- Joins a panel gripper's frame to a rotary union on a robot's wrist.
- Datum: middle of the upper face, against the union; x along the gripper.
- Union: Ø178, flat, with a Ø60 spigot 5 mm long. Six M10 screws on a 125 circle, two of them on the y axis. A locating pin with an 8 mm shank, 10 mm long, at (−62.5, 0).
- The union's outer housing stays with the wrist while the plate turns under it: 6 mm above the plate out to a radius of 121 mm, 11 mm above it out to 185 mm.
- Underneath, two 30 mm cross bars at x ±90, with M8 threads at y ±110 and ±170.
- Underneath, a hanger on the middle line, M6 threads at x ±39, y 0.
- Underneath, a valve with M5 screws at x ±35, y 160.
- Air hose and leads pass through the middle.
- Load: gripper and panel, 40 kg together, in any direction.
- 300 a year.

The plate is a flat distributor between four hole patterns, so I cut it from 6061 plate: 210 × 380 mm, which covers the valve and the screws of both cross bars.

Strength doesn't set the thickness; 40 kg is 392 N. The fittings do. The pin's shank is 10 mm long and needs a full seat, and the valve's M5 threads are cut in the plate itself. 12 mm serves both.

The hanger's screws at x ±39 lie under the union, so they are countersunk and the union sits flat over them. The cross bars' M8 heads lie outside its 89 mm radius and may stand proud: they are 8 mm high, and the union's outer housing passes 11 mm above the plate there, which leaves 3 mm.

The 60 mm bore centres the gripper on the spigot and lets the leads through. It and the pin's hole are finished in one clamping on the mill, because together they fix where the gripper points. Other holes are drilled in a jig. Powder coating follows, with the fits masked.

The model, in CadQuery:

```python
"""Hub plate. The origin is the middle of the lower face; the brief's datum, the upper face, lies at z = 12."""

import math
import cadquery as cq

LEAD_IN = 0.8
CLEAR = {3: 3.4, 4: 4.5, 5: 5.5, 6: 6.6, 8: 9, 10: 11, 12: 13.5, 16: 17.5, 20: 22}
DIAMOND_PINS = {8: (6, 9, 6), 10: (8, 10, 12), 16: (12, 12, 22)}  # the shank's diameter and length; depth of the blind hole in which the head is captive
CENTRE = [(0, 0)]


def polar(r, angle, centre=(0, 0)):
    return (centre[0] + r * math.cos(math.radians(angle)), centre[1] + r * math.sin(math.radians(angle)))


def grid(us, vs):
    return [(u, v) for u in us for v in vs]


def both(size):
    return (-size, size)


FLANGE_HOLES = [polar(125 / 2, 60 * k) for k in range(6)]
FLANGE_DOWEL = [(0, 125 / 2)]
CROSS_X = (-430, -90, 90, 430)
HUB_PLATE, HUB_PORT, HUB_SCREWS = (210, 380, 12), 60, (-170, -110, 110, 170)
HUB_DOWEL = [(-y, x) for x, y in FLANGE_DOWEL]
HANGER_TOP = grid(both(39), [0])
VALVE_Y = 160
VALVE_SCREWS = grid(both(35), [VALVE_Y])


def sunk_head(m):
    """Diameter and height of an ISO 10642 head."""
    return 2.24 * m, 0.62 * m


plate = (
    cq.Workplane("XY")
    .box(*HUB_PLATE, centered=(True, True, False))
    .edges("|Z")
    .fillet(8)
)

result = (
    plate.faces(">Z")
    .workplane(origin=(0, 0, 0))
    # flange screws
    .pushPoints([(y, x) for x, y in FLANGE_HOLES])
    .hole(CLEAR[10])
    # cross bar screws
    .pushPoints(grid(CROSS_X[1:3], HUB_SCREWS))
    .hole(CLEAR[8])
    # valve screws
    .pushPoints(VALVE_SCREWS)
    .hole(5)
    # hanger screws
    .pushPoints(HANGER_TOP)
    .cskHole(CLEAR[6], sunk_head(6)[0], 90)
    # pilot
    .pushPoints(CENTRE)
    .cskHole(HUB_PORT, HUB_PORT + 2 * LEAD_IN, 90)
    # dowel
    .pushPoints(HUB_DOWEL)
    .hole(DIAMOND_PINS[10][0])
)
```
